On top of a mist tank, this part joins a removable pipe to the chimney below and closes the gap round the chimney. From the pipe's axis and the tank's top face: the tank has a 76 mm hole, and the chimney inside it is 69.6 mm across at its end, 1 mm up, and grows 0.1 mm in diameter for each millimetre down. The pipe is 70 mm outside and 66 inside, with a foam band 2 mm thick and 12 wide that starts 14 mm from its end; it pulls out by hand and weighs 0.35 kg with its nozzle, or 10 N at 3 g. The end of a locating peg, 6 mm across and 51 mm from the axis, should be hidden, and the flat area is a 120 mm square with 41 mm corner radii; the mist is wet disinfectant, and we make 1,000 a year.

The collar has a thin outer skin round an inner sleeve. The skin starts as a 118 mm square with 40 mm corners, which fits the flat area and covers the peg, and narrows to 87 mm round at 42 mm height.

The sleeve reaches 12 mm down into the tank's hole. Its bore follows the chimney's cone with about 0.1 mm of play, so it can be cemented to both the tank's top and the chimney.

The pipe stands on a ledge 6 mm up. Above it the socket guides the pipe's end with about 0.5 mm a side, then widens to leave the foam 1.25 to 1.5 mm. That squeezes the band by about a third, which seals and centres the pipe but lets a hand pull it out.

Apart from the ledge, skin and sleeve are about 2 to 3 mm thick, in ABS. The mould's halves meet at the foot and at the pipe's seat, so it needs no slides.

CAD program (CadQuery, mm):

```python
"""Pipe collar."""

import math
import cadquery as cq

PIPE_D = 70
BAND_T = 2
BAND_BACK = 14
PIPE_PLAY, BAND_ROOM = (0.45, 0.57), (1.25, 1.5)  # a side, inner and outer end: a pipe 0.5 over runs free in a socket 0.2 under
COLLAR_W, COLLAR_R, COLLAR_BAND, COLLAR_H, COLLAR_D, COLLAR_SEAT, SPIGOT_D = 118, 40, 12, 42, 87, 6, 76


def turned(*points):
    """A half section (radius, z) revolved about z."""
    return cq.Workplane("XZ").polyline(list(points)).close().revolve(360, (0, 0, 0), (0, 1, 0))


CHIMNEY_NECK = PIPE_D - 0.4


def collar_section(z, inset):
    """A square with rounded corners."""
    side = COLLAR_W / 2 - inset
    flat = COLLAR_W / 2 - COLLAR_R
    mid = flat + (COLLAR_R - inset) * math.sqrt(0.5)
    return (
        cq.Workplane("XY", origin=(0, 0, z))
        .moveTo(side, -flat)
        .lineTo(side, flat)
        .threePointArc((mid, mid), (flat, side))
        .lineTo(-flat, side)
        .threePointArc((-mid, mid), (-side, flat))
        .lineTo(-side, -flat)
        .threePointArc((-mid, -mid), (-flat, -side))
        .lineTo(flat, -side)
        .threePointArc((mid, -mid), (side, -flat))
        .close()
        .val()
    )


def collar_neck(z, inset):
    """A circle in eight arcs, one for each side and corner of the collar's foot."""
    flat = math.degrees(math.atan2(COLLAR_W / 2 - COLLAR_R, COLLAR_W / 2))
    arcs = [
        cq.Edge.makeCircle(COLLAR_D / 2 - inset, cq.Vector(0, 0, z), cq.Vector(0, 0, 1), a + u, a + v)
        for a in range(0, 360, 90)
        for u, v in ((-flat, flat), (flat, 90 - flat))
    ]
    return cq.Wire.assembleEdges(arcs)


def lofted(*sections):
    return cq.Workplane(obj=cq.Solid.makeLoft(list(sections), True))


def pipe_socket(seat, mouth):
    """A socket's wall from the seat outward: a loose guide for the pipe's end, room for the band, which is squeezed by a third and centres it, and a lead-in."""
    way = math.copysign(1, mouth - seat)
    step = seat + way * (BAND_BACK - 3)
    return [(PIPE_D / 2 + play, z) for play, z in zip((*PIPE_PLAY, *BAND_ROOM, BAND_T + 0.1), (seat, step, step + way, mouth - 1.5 * way, mouth))]


bore, seat = PIPE_D / 2, COLLAR_SEAT
shell = lofted(collar_section(0, 0), collar_section(COLLAR_BAND, 0.3), collar_neck(COLLAR_H, 0))
hollow = lofted(collar_section(0, 2.4), collar_section(COLLAR_BAND - 0.6, 2.7), collar_neck(COLLAR_H - 2.5, 1.5))
spigot = turned((0, -12), (SPIGOT_D / 2 - 0.4, -12), (SPIGOT_D / 2 - 0.08, 0), (SPIGOT_D / 2 + 0.5, COLLAR_H - 1), (0, COLLAR_H - 1))
passage = turned((0, -12), (CHIMNEY_NECK / 2 + 0.8, -12), (CHIMNEY_NECK / 2, seat - 2.5), (bore - 3, seat - 2.5), (bore - 3, seat),
                 *pipe_socket(seat, COLLAR_H), (0, COLLAR_H))

result = shell.cut(hollow).union(spigot).cut(passage)
```
